Datum: middle of the motor's seat, x outward along the arm, z up. This part joins a quadcopter's rotor motor, arm and landing leg.

- Motor: 28 mm base, M3 threads at x = ±9.5 and y = ±8, screws at most 3.5 mm deep. Its retaining clip needs room at the centre. Cooling slots lie on a 9.5 mm radius at 45 degrees; the leads leave at x = 16.
- Arm: 16 mm tube on z = -10, ending at x = -25 under a 1 mm bush flange, with a vertical 4 mm pin at x = -38. This pin is a tube nut, 20 mm long, with a 6.5 mm countersunk head underneath; an M3 bolt enters it from above. The joint is permanent.
- Leg: 6 mm square bar, upright at x = -28, top at z = -20.
- Speed controller: hangs under the motor, 22 mm wide; its wires enter the tube.

Thrust is 15 N up, and motor torque 0.155 N m. It works outdoors up to 40 °C. Make 480 a year.

One PETG print replaces three brackets. It is printed with the motor's seat on the bed, which makes the seat flat and lets thrust bend it along its layers.

The pad is 33 mm across and 6 mm thick. Where it leaves the sleeve, 15 x 22 = 330 N mm acts; the full-thickness flanks alone offer about 96 mm³, so the stress is 3.4 MPa.

The sleeve is 30 mm long and 20 mm outside. Its bore and pin hole are reamed in one jig, so that the motor stands upright. Two grooves hold the epoxy.

Each motor screw passes a 5 mm hole for a brass sleeve, so that its preload does not creep away in plastic. Slots match the motor's vents, and a slot in a thin guard takes the leads.

The leg's pocket is 15 mm deep and flares into the sleeve. A groove with two lugs takes a cable tie round the controller.

The model, in FreeCAD:

```python
"""Motor mount. The origin is the middle of the motor's seat, +x points outward."""

import math
import FreeCAD as App
import Part
from FreeCAD import Vector

FIT, LEAD_IN = 0.2, 0.5  # play of a printed push fit; chamfer at its mouth
M3_HEAD_ROOM = 6.5
MOTOR_R, ARM_Z, SEAT_Z = 185, 109, 119
TUBE_TO = 160
WIRE_BORE = 13
BUSH_T = 1
TUBE_SEAT_D = 16.1
END_RELIEF = 0.5
BOND_D, BOND_L, BOND_R = 16.4, 6, (140, 154)  # each mount is bonded on its tube; two grooves hold the epoxy
PIN_INSET = 13
MOUNT_BOLT_R = TUBE_TO - PIN_INSET
PIN_HOLE = 4
PIN_L = 20
PIN_HEAD = 6.5
PIN_NIP = 0.1  # the bolt draws the socket down by this much and then seats on the nut, so its preload stays in steel
PIN_Z = SEAT_Z - PIN_NIP - PIN_L
PAD_D, PAD_T, FLANGE_W, FLANGE_T = 33, 6, 26, 3
SLEEVE_D, SLEEVE_FROM, SLEEVE_TO, PAD_BLEND, MOUNT_EDGE = 20, 133, 163, 6, 0.5
GUARD_W, GUARD_TO, LEAD_SLOT_X, LEAD_SLOT = 17, 20, 16.3, (3.6, 11)
TIE_X, TIE_DROP, TIE_SLOT, LUG_W, LUG_H, LUG_T = -5, 4, (3.8, 1.6), 10, 3.5, 3
LEG_R, LEG_W, LEG_SOCKET_Z, LEG_SOCKET_W, LEG_GUSSET_W, LEG_TOP = 157, 6, 84, 10, (12.5, 17), 99
MOTOR_HOLES = [(-9.5, 0), (9.5, 0), (0, -8), (0, 8)]  # the usual 19 x 16 cross of small outrunners
MOTOR_SCREW_GRIP, MOTOR_RELIEF = 2.5, (8, 1)
LIMITER_D = 5
MOTOR_VENT_R = 9.5
PAD_VENT = (5.5, 4)

X, Z = Vector(1, 0, 0), Vector(0, 0, 1)


def tube_bore(beyond, shoulder, mouth):
    """What a socket takes out along x: the wires' way from beyond, and the tube's seat from its shoulder to a chamfered mouth."""
    seat, base = TUBE_SEAT_D / 2, Vector(mouth, 0, 0)
    way = Part.makeCylinder(WIRE_BORE / 2, beyond - mouth, base, X)
    tube = Part.makeCylinder(seat, shoulder - mouth, base, X)
    lead_in = Part.makeCone(seat + LEAD_IN, seat, LEAD_IN, base, X)
    return way.fuse([tube, lead_in]).removeSplitter()


def pin_seat():
    """What a tube nut takes out of a socket, from its head at z = 0 upward."""
    hole = Part.makeCylinder(PIN_HOLE / 2, PIN_L + PIN_NIP)
    return hole.fuse(Part.makeCone(PIN_HEAD / 2, 0, PIN_HEAD / 2)).removeSplitter()


def square(half, z):
    """A square wire around the z axis."""
    corners = [(-half, -half), (half, -half), (half, half), (-half, half), (-half, -half)]
    return Part.makePolygon([Vector(x, y, z) for x, y in corners])


def leg_pocket(depth):
    """A square seat for the leg, from a chamfered mouth at z = 0 upward."""
    width = LEG_W + FIT
    seat = Part.makeBox(width, width, depth, Vector(-width / 2, -width / 2, 0))
    half = (width + LEAD_IN) / 2
    lead_in = Part.makeLoft([square(half, 0), square(half - LEAD_IN * math.tan(math.radians(30)), LEAD_IN)], True, True)
    return seat.fuse(lead_in).removeSplitter()


def rounded_rectangle(center, length, width, radius):
    """A wire parallel to XY, length along x and width along y."""
    rectangle = Part.Plane().toShape(-length / 2, length / 2, -width / 2, width / 2)
    corners = [center + v.Point for v in rectangle.OuterWire.OrderedVertexes]
    edges = []
    for k, p in enumerate(corners):
        q, after = corners[(k + 1) % 4], corners[(k + 2) % 4]
        along = (q - p).normalize() * radius
        turn = (after - q).normalize() * radius
        middle = q - (along - turn) * (1 - math.sqrt(0.5))
        edges.append(Part.makeLine(p + along, q - along))
        edges.append(Part.Arc(q - along, middle, q + turn).toShape())
    return Part.Wire(edges)


start, end, axis, leg, bolt = SLEEVE_FROM - MOTOR_R, SLEEVE_TO - MOTOR_R, ARM_Z - SEAT_Z, LEG_R - MOTOR_R, MOUNT_BOLT_R - MOTOR_R
bore = tube_bore(-PAD_D / 2, TUBE_TO + BUSH_T + END_RELIEF - MOTOR_R, start).translated(Vector(0, 0, axis))
pocket = leg_pocket(LEG_TOP - LEG_SOCKET_Z).translated(Vector(leg, 0, LEG_SOCKET_Z - SEAT_Z))
pin = pin_seat().translated(Vector(bolt, 0, PIN_Z - SEAT_Z))

# pad, with a fillet of 8 where the flange meets the disc
pad_r, half, fillet_r = PAD_D / 2, FLANGE_W / 2, 8
center = Vector(-math.sqrt((pad_r + fillet_r) ** 2 - (half + fillet_r) ** 2), half + fillet_r, 0)
inward = center * (-1 / (pad_r + fillet_r))
foot = Vector(center.x, half, 0)
middle = center + (inward + Vector(0, -1, 0)).normalize() * fillet_r
tip = center + inward * fillet_r
low_foot, low_middle, low_tip = [Vector(p.x, -p.y, 0) for p in (foot, middle, tip)]
pad = Part.Face(Part.Wire([
    Part.makeLine(Vector(end, -half, 0), low_foot),
    Part.Arc(low_foot, low_middle, low_tip).toShape(),
    Part.Arc(low_tip, Vector(pad_r, 0, 0), tip).toShape(),
    Part.Arc(tip, middle, foot).toShape(),
    Part.makeLine(foot, Vector(end, half, 0)),
    Part.makeLine(Vector(end, half, 0), Vector(end, -half, 0)),
])).extrude(Vector(0, 0, -PAD_T))

# the pad runs out in the sleeve's cove
sections = []
blend_top = -FLANGE_T / 2  # inside the flange
for x, y, z in ((end - PAD_BLEND, SLEEVE_D / 2 + 1, -FLANGE_T), (end, half, -PAD_T)):
    sections.append(Part.makePolygon([Vector(x, -y, z), Vector(x, y, z), Vector(x, y, blend_top), Vector(x, -y, blend_top), Vector(x, -y, z)]))
blend = Part.makeLoft(sections, True, True)

# the leads' guard
guard = Part.makeBox(GUARD_TO, GUARD_W, FLANGE_T, Vector(0, -GUARD_W / 2, -FLANGE_T))
guard = guard.makeFillet(3, [e for e in guard.Edges if e.CenterOfMass.x > GUARD_TO - 0.01 and abs(e.CenterOfMass.z + FLANGE_T / 2) < 0.01])

# sleeve, coved up to its flange
r = SLEEVE_D / 2
out, rise = half - r, -FLANGE_T - axis
cove_r = (out ** 2 + rise ** 2) / (2 * out)
swing = math.asin(rise / cove_r) / 2
cove_y, cove_z = r + cove_r * (1 - math.cos(swing)), axis + cove_r * math.sin(swing)
sleeve = Part.Face(Part.Wire([
    Part.makeLine(Vector(start, -half, -FLANGE_T), Vector(start, -half, 0)),
    Part.makeLine(Vector(start, -half, 0), Vector(start, half, 0)),
    Part.makeLine(Vector(start, half, 0), Vector(start, half, -FLANGE_T)),
    Part.Arc(Vector(start, half, -FLANGE_T), Vector(start, cove_y, cove_z), Vector(start, r, axis)).toShape(),
    Part.Arc(Vector(start, r, axis), Vector(start, 0, axis - r), Vector(start, -r, axis)).toShape(),
    Part.Arc(Vector(start, -r, axis), Vector(start, -cove_y, cove_z), Vector(start, -half, -FLANGE_T)).toShape(),
])).extrude(Vector(end - start, 0, 0))

mount = pad.fuse(guard).fuse(sleeve).fuse(blend).removeSplitter()
top = max(mount.Faces, key=lambda f: f.CenterOfMass.z)
mount = mount.makeChamfer(MOUNT_EDGE, top.OuterWire.Edges)

# the leg's socket flares into the sleeve
mouth, root = LEG_SOCKET_Z - SEAT_Z, axis - r / 2
sections = []
for k, width in enumerate((LEG_SOCKET_W, *LEG_GUSSET_W)):
    middle = Vector(leg + 0.3 * k, 0, mouth + k * (root - mouth) / 2)
    sections.append(rounded_rectangle(middle, LEG_SOCKET_W + 0.6 * k, width, 1))
mount = mount.fuse(Part.makeLoft(sections, True, False, False, 8))

# lugs that bridge the cable tie's groove
for y in (-(PAD_D - LUG_T) / 2 + 1, (PAD_D - LUG_T) / 2 - 1):
    outline = [(-LUG_W / 2, 0), (LUG_W / 2, 0), (LUG_W / 4, -LUG_H), (-LUG_W / 4, -LUG_H), (-LUG_W / 2, 0)]
    lug = Part.makePolygon([Vector(TIE_X + x, y - LUG_T / 2, -PAD_T + z) for x, z in outline])
    mount = mount.fuse(Part.Face(lug).extrude(Vector(0, LUG_T, 0)))

mount = mount.cut(bore)
for bond_r in BOND_R:
    mount = mount.cut(Part.makeCylinder(BOND_D / 2, BOND_L, Vector(bond_r - MOTOR_R - BOND_L / 2, 0, axis), X))
mount = mount.cut(pocket)

tie_w, tie_h = TIE_SLOT
groove_l = PAD_D - 2 * LUG_T - 3
tie = Part.makeBox(tie_w, 2 * PAD_D, tie_h, Vector(TIE_X - tie_w / 2, -PAD_D, -TIE_DROP - tie_h / 2))
groove = Part.makeBox(tie_w, groove_l, PAD_T - TIE_DROP, Vector(TIE_X - tie_w / 2, -groove_l / 2, -PAD_T))
mount = mount.cut(tie.fuse(groove).removeSplitter())

mount = mount.cut(Part.makeCylinder(MOTOR_RELIEF[0] / 2, MOTOR_RELIEF[1], Vector(0, 0, -MOTOR_RELIEF[1])))
for x, y in MOTOR_HOLES:
    mount = mount.cut(Part.makeCylinder(LIMITER_D / 2, PAD_T, Vector(x, y, -PAD_T)))
    mount = mount.cut(Part.makeCylinder(M3_HEAD_ROOM / 2, PAD_T - MOTOR_SCREW_GRIP, Vector(x, y, -PAD_T)))

vent_r = PAD_VENT[1] / 2
reach = PAD_VENT[0] / 2 - vent_r
vent = Part.Face(Part.Wire([
    Part.makeLine(Vector(MOTOR_VENT_R + vent_r, -reach, 0), Vector(MOTOR_VENT_R + vent_r, reach, 0)),
    Part.makeCircle(vent_r, Vector(MOTOR_VENT_R, reach, 0), Z, 0, 180),
    Part.makeLine(Vector(MOTOR_VENT_R - vent_r, reach, 0), Vector(MOTOR_VENT_R - vent_r, -reach, 0)),
    Part.makeCircle(vent_r, Vector(MOTOR_VENT_R, -reach, 0), Z, 180, 360),
])).extrude(Vector(0, 0, -PAD_T))
for angle in (45, 135, 225, 315):
    mount = mount.cut(vent.rotated(Vector(0, 0, 0), Z, angle))

lead_slot = Part.Face(rounded_rectangle(Vector(LEAD_SLOT_X, 0, 0), *LEAD_SLOT, 1))
mount = mount.cut(lead_slot.extrude(Vector(0, 0, -PAD_T)))
mount = mount.cut(pin)

result = mount
Part.show(result)
```
